Twenty magnet rods are bonded into an MRI scanner's magnet. Should a bond fail, this part must keep the rod from coming out towards the patient.

- The rods are 60 mm across, weigh 7.6 kg each, and stand on a circle of 300 mm radius, 18° apart. Seen from the front, the first is 9° from the bottom.
- Their ends lie 1 mm below the flat front face of the plate that holds them.
- M6 threads in that plate: on the same circle, at top, bottom, left and right.
- The plate's opening has a radius of 250 mm. Nuts and posts start at a radius of 350 mm.
- The part must not be magnetic or disturb the field.

We need 40 a year.

One flat ring can cover all twenty rods. I laser-cut it from 5 mm aluminium 6061-T6, which the magnet doesn't pull, and it needs no other operation.

The ring runs from 275 to 325 mm radius. It covers each rod's end except for 5 mm at the inner and outer edge, so no rod can pass. It also stays 25 mm outside the plate's opening and 25 mm inside the nuts. It weighs about 1.3 kg.

Four 7 mm holes on the 300 mm circle take the M6 screws. They fall midway between rods, where the gap is 2 × 300 sin 9° − 60 = 34 mm. The ring lies on the plate and not on the rods, so it carries nothing until a bond lets go. The magnetic push on a loose rod is still to be measured, and the ring and its screws checked against it. The ring is the weaker: midway between two screws, which stand 424 mm apart, it starts to bend for good at about 4 × (50 × 5² / 6) × 240 / 424 = 470 N. If the push is greater, the ring needs more screws, in other gaps between the rods. The ring is closed, so eddy currents in it have to be tested too.

CAD program (CadQuery, mm):

```python
"""Outer keeper."""

import cadquery as cq

MAGNET_RINGS = ((300, 20), (215, 18), (125, 10))
KEEPER_W = 50
KEEPER_T = 5
KEEPER_SCREW_COUNTS = (4, 5)  # outer and inner ring; each screw stands between two stacks

r = MAGNET_RINGS[0][0]

result = (
    cq.Workplane("XY")
    .circle(r + KEEPER_W / 2)
    .circle(r - KEEPER_W / 2)
    .extrude(KEEPER_T)
    .cut(
        cq.Workplane("XY")
        .polarArray(r, 90, 360, KEEPER_SCREW_COUNTS[0])
        .circle(7 / 2)
        .extrude(KEEPER_T)
    )
)
```
